Inside the hollow lift screw of a warehouse vehicle, one camera reads codes on the floor and another reads codes under the shelf above. One part carries both, with their image board. Datum: floor under the screw's axis, x aft, mm.

- Deck at z 110 with a 100 mm hole on the axis; M5 threads at x ±52, y ±26.
- Two camera boards, 56 square, M3 at ±23, centred on the axis. The lower looks down from just above the deck, the upper looks up from a seat at z 290.
- Image board, 60 x 90, M3 at ±25 and ±40, upright, centred at z 205.
- All boards stand on 12 mm spacers.
- Room: within 88 mm of the axis; ahead, a sensor at z 168 reaches in to x -70.
- The finished module goes in from above and must then be screwed down.
- Six red lamps flash round each lens.
- 1,500 a year.

Both cameras share one axis and the board between them needs a wall, which makes a C: foot, stem and arm from one strip. It is 3 mm DC01, 70 mm wide, laser cut and bent twice, so the two camera seats keep their places to each other.

The stem stands aft, between x 75 and 78. Its corners lie 85.5 mm from the axis, inside the 88 mm allowed. The image board sits on its inner face, near both cameras.

The foot has a 52 mm hole, through which the lower camera and its lamps look down. All spacers screw into threads in the sheet, so no nuts are needed in the well.

The arm covers the two aft foot screws. Two 11 mm holes above them let screw and key pass from above.

The steel is painted black, so that it throws little lamp light back into the lenses.

CAD program (CadQuery, mm):

```python
"""Camera mast. Stands in the hollow screw: one camera looks down through its foot, the other up from its top."""

import cadquery as cq

SIDES = (-1, 1)  # left, right
DECK_Z = 110
SHEET_T = 3
MAST_X, MAST_W, MAST_TOP, MAST_SCREWS = 78, 70, 290, [(x, s * 26) for x in (-52, 52) for s in SIDES]
CAMERA_SIZE = (56, 56)
IMAGE_SIZE = (60, 90)
CAMERA_HOLES, IMAGE_HOLES = ([(a * (w / 2 - 5), b * (h / 2 - 5)) for a in SIDES for b in SIDES] for w, h in (CAMERA_SIZE, IMAGE_SIZE))
IMAGE_Z = 205
CLEAR = {3: 3.4, 4: 4.5, 5: 5.5, 6: 6.6, 8: 9, 10: 11}


def rods(d, z0, z1, places=((0, 0),)):
    return cq.Workplane("XY", origin=(0, 0, z0)).pushPoints(places).circle(d / 2).extrude(z1 - z0)


# A bent strip, with inside radii of one thickness
mast = (
    cq.Workplane("XZ")
    .polyline([
        (-62, DECK_Z), (MAST_X, DECK_Z), (MAST_X, MAST_TOP), (-32, MAST_TOP),
        (-32, MAST_TOP - SHEET_T), (MAST_X - SHEET_T, MAST_TOP - SHEET_T),
        (MAST_X - SHEET_T, DECK_Z + SHEET_T), (-62, DECK_Z + SHEET_T),
    ])
    .close()
    .extrude(MAST_W / 2, both=True)
    .edges("|Y and >>X[-2]").fillet(SHEET_T)
    .edges("|Y and >X").fillet(2 * SHEET_T)
)

image_holes = (
    cq.Workplane("YZ", origin=(MAST_X - SHEET_T, 0, IMAGE_Z))
    .pushPoints(IMAGE_HOLES)
    .circle(3 / 2)
    .extrude(SHEET_T)
)

result = (
    mast
    .cut(rods(52, DECK_Z, DECK_Z + SHEET_T))
    .cut(rods(CLEAR[5], DECK_Z, DECK_Z + SHEET_T, MAST_SCREWS))
    .cut(rods(11, MAST_TOP - SHEET_T, MAST_TOP, MAST_SCREWS[2:]))
    .cut(rods(3, DECK_Z, MAST_TOP, CAMERA_HOLES))
    .cut(image_holes)
)
```
